Housing for the gearbox, motor and pressure compensator of a subsea shoulder drive, filled with oil at 0.8 bar above the sea.

All stations are in mm from its front face, and parts slide in from the ends:

- Front cover: 67 sealing land to 6.5, then an M65 x 1.5 male thread from 9.5 to 18.
- Gearbox 60 across, 18 to 78.
- Rotor's front bearing, 32 outside and 9 wide, from 87.
- Motor stator, 60 across, bonded from 103 to 113; its windings are 56.4 across and stand 4.5 out at each end.
- Rear bearing shield, 62 across, 125 to 136, to be locked from the side.
- Compensator piston, 62 across, sliding between 156 and 180.
- End cap: M65 x 1.5 male thread, 8 long; its flange closes the case at 204.
- An arm support with a 76.6 bore goes round the outside.
- An M12 x 1.5 electrical connector at 145; oil filling and bleeding.
- Motor torque: 1 N·m at most.
- Eighteen a year, for 6,000 m.

Two bearings, a stator and a sliding piston need bores on one axis, so the case is turned and bored from both ends. 6061-T6, hard anodised, is enough, because the oil balances the sea and the motor's torque is only 1 N·m.

An 11 mm wall, from 85 to 96, divides gearbox from motor and holds the front bearing in a 32.02 mm seat. Behind it the bores grow toward the rear: 57.6 mm clears the windings, 60.04 seats the stator against a shoulder, and 62 takes shield and piston. Bearing, stator and shield each pass the larger bores and stop at their own step.

The outside is 76 mm, which fits the support and leaves a 7 mm wall round the piston. The milled spot face for the connector takes 1.5 mm of it. That leaves 5.5 mm, or more than three turns of M12 x 1.5. Three M6 ports, also spot-faced, serve for filling, bleeding and locking the shield.

CAD program (CadQuery, mm):

```python
"""Drive case."""

import cadquery as cq

X = cq.Vector(1, 0, 0)
Y = cq.Vector(0, 1, 0)
DRIVE_D = 76
CASE_THREAD = 65
CASE_PITCH = 1.5
CASE_SEAL = 67
CASE_S = 54
CASE_END_S = 258
WALL_S = 139
ROTOR_BEARING = (15, 32, 9)
STATOR_S = 157
STATOR_D = 60
SHIELD_S = 179
SHIELD_T = 11
PISTON_D = 62
CONNECTOR_S = 199
FILL_S = 110
BLEED_S = 201
SPOT_R = 36.5
LOCK_S = SHIELD_S + SHIELD_T / 2
BEARING_SLIP = 0.02


def chamfered(points):
    """An outline whose corners with a third number are cut by that much."""
    out = []
    for before, corner, after in zip(points[-1:] + points, points, points[1:] + points[:1]):
        here = cq.Vector(*corner[:2])
        ends = [here + (cq.Vector(*p[:2]) - here).normalized() * corner[2] for p in (before, after)] if len(corner) > 2 else [here]
        out += [(p.x, p.y) for p in ends]
    return out


def groove(r, root, start, width):
    return [(r, start), (root, start), (root, start + width), (r, start + width)]


THREAD_R = CASE_THREAD / 2
THREAD_CORE = (CASE_THREAD - CASE_PITCH) / 2
THREAD_RELIEF = 3
ROTOR_BORE_R = (ROTOR_BEARING[1] + BEARING_SLIP) / 2
CASE_L, CASE_WALL = CASE_END_S - CASE_S, WALL_S - CASE_S
CASE_THREADS = ((8.5, 19.5), (CASE_L - 12, CASE_L))
CASE = chamfered([
    (CASE_SEAL / 2, 0, 0.8), (DRIVE_D / 2, 0, 0.8), (DRIVE_D / 2, CASE_L, 0.8), (THREAD_R, CASE_L),
    *groove(THREAD_R, THREAD_R + 0.3, CASE_THREADS[1][0] - THREAD_RELIEF, THREAD_RELIEF)[:0:-1], (PISTON_D / 2, CASE_THREADS[1][0] - THREAD_RELIEF, 0.75),
    (PISTON_D / 2, SHIELD_S - CASE_S), (STATOR_D / 2 + 0.02, SHIELD_S - CASE_S, 0.3), (STATOR_D / 2 + 0.02, STATOR_S - CASE_S),
    (STATOR_D / 2 - 1.2, STATOR_S - CASE_S), (STATOR_D / 2 - 1.2, CASE_WALL + SHIELD_T), (ROTOR_BORE_R, CASE_WALL + SHIELD_T, 0.5),
    (ROTOR_BORE_R, CASE_WALL + 2), (14, CASE_WALL + 2), (14, CASE_WALL), (THREAD_CORE, CASE_WALL), (THREAD_CORE, CASE_THREADS[0][1] + THREAD_RELIEF),
    *groove(THREAD_R, THREAD_R + 0.3, CASE_THREADS[0][1], THREAD_RELIEF)[2::-1], (THREAD_R, CASE_THREADS[0][0]), (CASE_SEAL / 2, CASE_THREADS[0][0])])
# at, way, diameter, depth, spot face diameter
CASE_PORTS = [((0, SPOT_R, CONNECTOR_S - CASE_S), -Y, 12, 8, 20), ((0, SPOT_R, FILL_S - CASE_S), -Y, 6, 7, 14)]
CASE_SIDE_PORTS = [((SPOT_R, 0, station - CASE_S), -X, 6, 7, 14) for station in (LOCK_S, BLEED_S)]


def bore(at, way, d, depth):
    """A bore to cut. A thread is drawn plain, at its major diameter."""
    return cq.Workplane(cq.Plane(origin=at, normal=way)).circle(d / 2).extrude(depth)


piece = cq.Workplane("XZ").polyline(CASE).close().revolve(360, (0, 0, 0), (0, 1, 0))

for at, way, d, depth, spot in CASE_PORTS + CASE_SIDE_PORTS:
    piece = piece.cut(bore(at, way, d, depth)).cut(bore(at, -way, spot, 3))

result = piece
```
